Inside each pole of a circuit breaker, a crank lifts the moving contact's rod. A pair of identical connecting pieces, one on each side, joins crank and rod.

- Both joints have 12 mm pins. The eyes of crank and rod are 12 mm thick and lie in one plane.
- With the breaker open, the rod's pin is 137.5 mm above the crank's pin and 60 mm to one side of it.
- The crank's arm is 130 mm. It turns by 41° and raises the rod by 95 mm, in a few hundredths of a second.
- At the top, the upper joint enters a bore of 77 mm.
- When the breaker opens, the pair pulls with about 5 kN; on closing it pushes. Both pieces must share the load.
- They work in dry SF6 at 0.45 MPa gauge, for 3,000 operations without service.
- 1,200 pieces a year.

The pin positions give a centre distance of √(137.5² + 60²) = 150 mm. A flat bar with two eyes is the simplest piece that holds it. I laser cut it from 6 mm C45, then drill and ream both 12 mm holes in one jig. That matters more than the outline: if the two pieces of a pair differed in length, one would take most of the load and the rod would be pushed askew.

The eyes and the bar between them are 24 mm wide, which leaves 6 mm of steel round each hole. Each piece carries 2.5 kN. Beside a hole that is 2,500/(12 × 6) = 35 MPa, and the pressure on the pin is the same.

On closing the bar is pushed, so I checked buckling across its thin side: π² × 210,000 × 432/150² gives about 40 kN, far above the load.

The surface is blackened, which is enough in dry gas and adds almost nothing to the thickness.

The model, in CadQuery:

```python
"""Link."""

import cadquery as cq

LINK = 150
LINK_T = 6
SMALL_PIN = 12

result = (
    cq.Workplane("XY")
    .center(LINK / 2, 0)
    .slot2D(LINK + 24, 24)
    .extrude(LINK_T)
    .pushPoints([(-LINK / 2, 0), (LINK / 2, 0)])
    .circle(SMALL_PIN / 2)
    .cutThruAll()
)
```
